A drip tray hangs between two upright walls 390 apart and catches solder, flux and fallen boards. Design the piece that carries one side of it; each machine takes two, so 800 a year.

Datum: the wall's face, the tray's underside and the middle of the tray's length. The tray is 146 long, its edge stands 4 from the wall, and its lip is 8 high. It has 5.5 holes for M4 screws, 17 from the wall and 50 either side of the middle. The screws are driven from above, and nobody can hold a nut underneath.

A gearmotor's top lies 6.8 below the tray. Along the wall there is room from -75 to +81. Tray and load weigh about 24 N together. The place is warm and gets flux drips.

Each side bears 12 N at about 17 mm from the wall. On a 126 mm length of 1.5 sheet that is 204 N mm / 47 mm³, or 4 MPa. A small folded angle in DC01 does it, laser-cut with one bend, then welded to the wall and painted with it.

The flat leg is 26 wide and lies under the tray. It has two 5.4 holes, 17 from the wall, for M4 clinch nuts, so the screws need no spanner below. Sheet and nut together reach 3.5 down, which leaves 3.3 over the gearmotor for the screws' tips.

The upright leg is 14 high and points upward, beside the tray, because there is no room for it below. It takes 1.5 of the 4 mm gap, so the tray keeps 2.5 on that side.

CAD program (CadQuery, mm):

```python
"""Tray ledge. The wall's face is y = 0, with the tray toward -y; z = 0 is the ledge's own underside, so the tray's underside lies at z = 1.5."""

import cadquery as cq

FRAME = 1.5  # thickness of the ledge's sheet
CLINCH = {3: (4.2, 6.3, 1.5), 4: (5.4, 7.9, 2)}  # clinch nut: shank, body, height
LEDGE_L, LEDGE_W, LEDGE_H, LEDGE_REACH, LEDGE_SCREW_XS = 126, 26, 14, 17, (-50, 50)

ledge = (
    cq.Workplane("YZ")
    .polyline([
        (-LEDGE_W, 0),
        (0, 0),
        (0, LEDGE_H),
        (-FRAME, LEDGE_H),
        (-FRAME, FRAME),
        (-LEDGE_W, FRAME),
    ])
    .close()
    .extrude(LEDGE_L / 2, both=True)
    .edges(cq.selectors.NearestToPointSelector((0, -FRAME, FRAME)))
    .fillet(FRAME)
    .edges("|X and >Y and <Z")
    .fillet(2 * FRAME)
    .copyWorkplane(cq.Workplane("XY"))
    .pushPoints([(x, -LEDGE_REACH) for x in LEDGE_SCREW_XS])
    .circle(CLINCH[4][0] / 2)
    .cutBlind(FRAME)
)

result = ledge
```
